A lift column's upper end must carry a servo in line with the ball screw below. From the screw's axis (x, y), the column is open from x −41 to 72 and between side plates at y ±155; its upright spine, x 34 to 54, ends in M8 threads at x 44, y −112, −58 and 112, and 8 mm pins, a dowel at y −76 and a diamond pin at y 76, while each side plate brings an M8 screw at x 44. The servo has a 70 mm pilot, four M5 screws on a 90 mm circle and an 80 mm flange; the 40 mm coupling under it reaches 12 mm below the servo's face. Three cables and two tubes, up to 8 mm, pass at (−6, 62), two motor cables at x 63, y 113 and 127, and a chain bracket takes two M5 screws at y 103.5, x −21 and 9. Oil mist is present; 120 a year.

The coupling needs the servo and screw in line, so one plate holds both references: a bore for the servo's pilot and two reamed holes for the spine's pins. I mill it from 6061 plate, 113 × 310 × 20 mm. The thickness leaves 6 mm of metal on each side of the M8 threads in its end edges.

The 70 mm bore goes right through, because the coupling stands 8 mm up into the plate. The spine's screws are counterbored 9 mm, so their heads stay below the face.

The three cables and two tubes get a 46 × 28 mm window that starts 8 mm clear of the servo's flange. The two motor cables get a notch open to the edge, so they can be laid in from the side with their plugs on. Both have 7 mm corners for an ordinary cutter, and a 1 mm chamfer on both faces, because sharp edges would cut into the cables and tubes where they rub. The window's chamfer still leaves 7 mm to the servo's flange.

The model, in CadQuery:

```python
"""Column top. x and y run from the screw's axis; z = 0 is the top of the column's foot, 698 below the servo's face."""

import math
import cadquery as cq


def span(middle, size):
    return middle - size / 2, middle + size / 2


PITCH = {5: 0.8, 8: 1.25}
CLEAR = {8: 9}
COUNTERBORE = {8: 14.5}
LEAD_IN = 0.5

SERVO_FLANGE = 10
SERVO_PILOT, SERVO_CIRCLE = 70, 90  # 750 W
COLUMN_H, COLUMN_D, SIDE_X, SIDE_T, TOP_T = 698, 340, (-41, 72), 15, 20
SPINE_X, SPINE_Y, SPINE_H = (34, 54), COLUMN_D / 2 - SIDE_T, COLUMN_H - TOP_T
SPINE_MID = sum(SPINE_X) / 2
TOP_SCREWS = [(SPINE_MID, y) for y in (-112, -58, 112)]
TOP_DOWELS = [(SPINE_MID, y) for y in (-76, 76)]  # the second is a diamond pin; the screw's bearings are dowelled to the same spine, so the motor comes in line with the screw
DOWEL_D, DOWEL_LENGTH = 8, 20
MOTOR_LEAD_Y = (105, 135)
BRACKET_T = 5
LIFT_CHAIN = (35, 50, 10)
LIFT_CHAIN_X = -6
LIFT_CHAIN_Y = 62
CHAIN_HOLE_PITCH = 30
CLEAT_Y = LIFT_CHAIN_Y + LIFT_CHAIN[0] / 2
CLEAT_SCREWS = [(x, CLEAT_Y + 24) for x in span(LIFT_CHAIN_X, CHAIN_HOLE_PITCH)]
CABLE_WAYS = [(span(LIFT_CHAIN_X, 46), span(LIFT_CHAIN_Y, 28)), ((SPINE_X[1] + 2, SIDE_X[1] + 20), MOTOR_LEAD_Y)]  # x and y of the window, and of the notch that is open to the edge
CABLE_CHAMFER = 1  # on both faces, where cables and tubes can rub


def thread_depth(d, length, grip):
    """Blind threads run four pitches past the screw's tip."""
    return math.ceil(length - grip + 4 * PITCH[d])


def window(xs, ys, r):
    """A rounded opening through the plate."""
    return (
        cq.Workplane("XY", origin=(xs[0], ys[0], SPINE_H))
        .box(xs[1] - xs[0], ys[1] - ys[0], TOP_T, centered=False)
        .edges("|Z")
        .fillet(r)
    )


def break_rims(p, xs, ys, size):
    """Chamfers an opening's rims on the plate's lower and upper faces."""
    around = cq.selectors.BoxSelector(
        (xs[0] - 0.1, ys[0] - 0.1, SPINE_H - 1), (xs[1] + 0.1, ys[1] + 0.1, COLUMN_H + 1)
    )
    return p.edges("<Z or >Z").edges(around).chamfer(size)


p = cq.Workplane("XY", origin=(SIDE_X[0], -SPINE_Y, SPINE_H)).box(
    SIDE_X[1] - SIDE_X[0], 2 * SPINE_Y, TOP_T, centered=False
)

# Servo's pilot, with a lead-in
p = p.faces(">Z").workplane(origin=(0, 0, COLUMN_H)).cskHole(SERVO_PILOT, SERVO_PILOT + 2 * LEAD_IN, 90)

for xs, ys in CABLE_WAYS:
    p = p.cut(window(xs, ys, 7))
    p = break_rims(p, xs, ys, CABLE_CHAMFER)

# Screws and dowels to the spine
p = (
    p.faces(">Z")
    .workplane(origin=(0, 0, COLUMN_H))
    .pushPoints(TOP_SCREWS)
    .cboreHole(CLEAR[8], COUNTERBORE[8], 9)
    .faces("<Z")
    .workplane(origin=(0, 0, SPINE_H))
    .pushPoints(TOP_DOWELS)
    .cskHole(DOWEL_D, DOWEL_D + 2 * LEAD_IN, 90, depth=DOWEL_LENGTH / 2 + 1.5)
)

# Threads at their major diameter: sides, servo, chain's cleat
for side in ("<Y", ">Y"):
    p = (
        p.faces(side)
        .workplane(origin=(SPINE_MID, 0, SPINE_H + TOP_T / 2))
        .hole(8, thread_depth(8, 30, SIDE_T))
    )
p = (
    p.faces(">Z")
    .workplane(origin=(0, 0, COLUMN_H))
    .rect(SERVO_CIRCLE / 2**0.5, SERVO_CIRCLE / 2**0.5, forConstruction=True)
    .vertices()
    .hole(5, thread_depth(5, 20, SERVO_FLANGE))
    .faces(">Z")
    .workplane(origin=(0, 0, COLUMN_H))
    .pushPoints(CLEAT_SCREWS)
    .hole(5, thread_depth(5, 12, BRACKET_T))
)

result = p
```
